- Inner wall of a small rocket engine, from the end of the chamber to the exit.
- Gas: oxygen and alcohol flame, 16 bar in the chamber, 1.9 kg/s; 3.8 kN wanted at sea level, for 90 seconds at a time and many times over.
- Datum: the exit plane.
- Outside: a jacket with a 100 mm bore, whose O-ring lies between 6 and 8.7 mm.
- Above: a copper chamber wall with a 90 mm bore. It begins at 122 mm, with a 92.5 mm counterbore 8 mm deep.
- Alcohol at up to 24 bar cools the back between 10 and 122 mm, guided by a filler in two halves that is made to follow this part.
- One a year.

Thrust fixes the throat. With a thrust coefficient of 1.31, 3,800 / (1.31 × 1.6) gives 1,813 mm², a 48 mm throat. The exit is 84.5 mm, 3.1 times the throat's area, which suits 16 bar at sea level. The walls close at 30° and open at 15°, with a 30 mm radius between.

Copper carries the heat to the fuel fast enough to survive. The wall is 2.5 mm. Just above the exit the fuel squeezes it with about 2.4 × 42 / 2.5 = 40 MPa, which copper bears only while it is cooled; hot firing has to prove it.

A 10 mm flange, 99.4 mm across, closes the jacket and gives the O-ring its land. The fuel cools only its upper face, and if it runs 300 °C hotter than the jacket it grows by 100 × 0.000017 × 300 = 0.5 mm. At 99.9 mm across, with 0.1 mm of play, it would jam; 99.4 mm leaves 0.1 mm of play when hot. The jacket's 2 mm O-ring would then be squeezed by only 2 − 1.55 − 0.3 = 0.15 mm when cold, so the jacket's designer is asked for a groove 1.4 mm deep instead of 1.55: that gives 2 − 1.4 − 0.3 = 0.3 mm cold and 2 − 1.4 − 0.05 = 0.55 mm hot. At the top a lip 1.2 mm thick enters the counterbore with a 0.04 mm gap for brazing. The throat is the narrowest point, so the liner is bored from both ends.

The part in FreeCAD (millimetres):

```python
"""Nozzle liner."""

import math
import FreeCAD as App
import Part
from FreeCAD import Vector


def cos(angle):
    return math.cos(math.radians(angle))


def tan(angle):
    return math.tan(math.radians(angle))


THROAT_R, THROAT_Z, THROAT_BLEND, EXIT_ANGLE, INLET_ANGLE, CHAMBER_R = 24, 72, 30, 15, 30, 45
LINER_WALL = 2.5
JACKET_BORE = 100
LINER_FIT = 0.6  # the flange grows by 0.5 when hot
EXIT_FLANGE = 10
LINER_JOINT = 122
LINER_LAP = 8


def outline(points):
    """A closed face in the XZ plane. A third number chamfers that corner, a fourth rounds it."""
    corners = [Vector(p[0], 0, p[1]) for p in points]
    joints = []
    for i, (x, z, *size) in enumerate(points):
        corner = corners[i]
        if not size:
            joints.append((corner, None, corner))
            continue
        back = (corners[i - 1] - corner).normalize()
        ahead = (corners[(i + 1) % len(corners)] - corner).normalize()
        if size[0]:
            joints.append((corner + back * size[0], None, corner + ahead * size[0]))
        else:
            radius, half = size[1], back.getAngle(ahead) / 2
            setback = radius / math.tan(half)
            middle = corner + (back + ahead).normalize() * (radius / math.sin(half) - radius)
            joints.append((corner + back * setback, middle, corner + ahead * setback))

    edges = []
    for i, (start, middle, end) in enumerate(joints):
        edges.append(Part.LineSegment(joints[i - 1][2], start).toShape())
        if middle is not None:
            edges.append(Part.Arc(start, middle, end).toShape())
        elif start is not end:
            edges.append(Part.LineSegment(start, end).toShape())
    return Part.Face(Part.Wire(edges))


LINER_R = (JACKET_BORE - LINER_FIT) / 2
FLOOR_R = CHAMBER_R + LINER_WALL


def nozzle_line(offset, z0):
    """The nozzle's contour from z0 up to the chamber wall, at an offset into the metal."""
    centre, blend = THROAT_R + THROAT_BLEND, THROAT_BLEND - offset
    lower, upper = centre - blend / cos(EXIT_ANGLE), centre - blend / cos(INLET_ANGLE)
    rise = (lower - upper) / (tan(EXIT_ANGLE) + tan(INLET_ANGLE))
    return [
        (lower + (THROAT_Z - z0) * tan(EXIT_ANGLE), z0),
        (upper + rise * tan(INLET_ANGLE), THROAT_Z + rise, 0, blend),
        (CHAMBER_R + offset, THROAT_Z + (CHAMBER_R + offset - upper) / tan(INLET_ANGLE)),
    ]


LAP_R = CHAMBER_R + LINER_WALL / 2

top, (root, *waist) = LINER_JOINT + LINER_LAP, nozzle_line(LINER_WALL, EXIT_FLANGE)
profile = outline([
    (LINER_R, 0, 1),
    (LINER_R, EXIT_FLANGE),
    (*root, 0, 3),
    *waist,
    (FLOOR_R, LINER_JOINT),
    (LAP_R - 0.04, LINER_JOINT),
    (LAP_R - 0.04, top),
    (CHAMBER_R, top),
    *nozzle_line(0, 0)[::-1],
])
liner = profile.revolve(Vector(0, 0, 0), Vector(0, 0, 1), 360)

result = liner
Part.show(result)
```
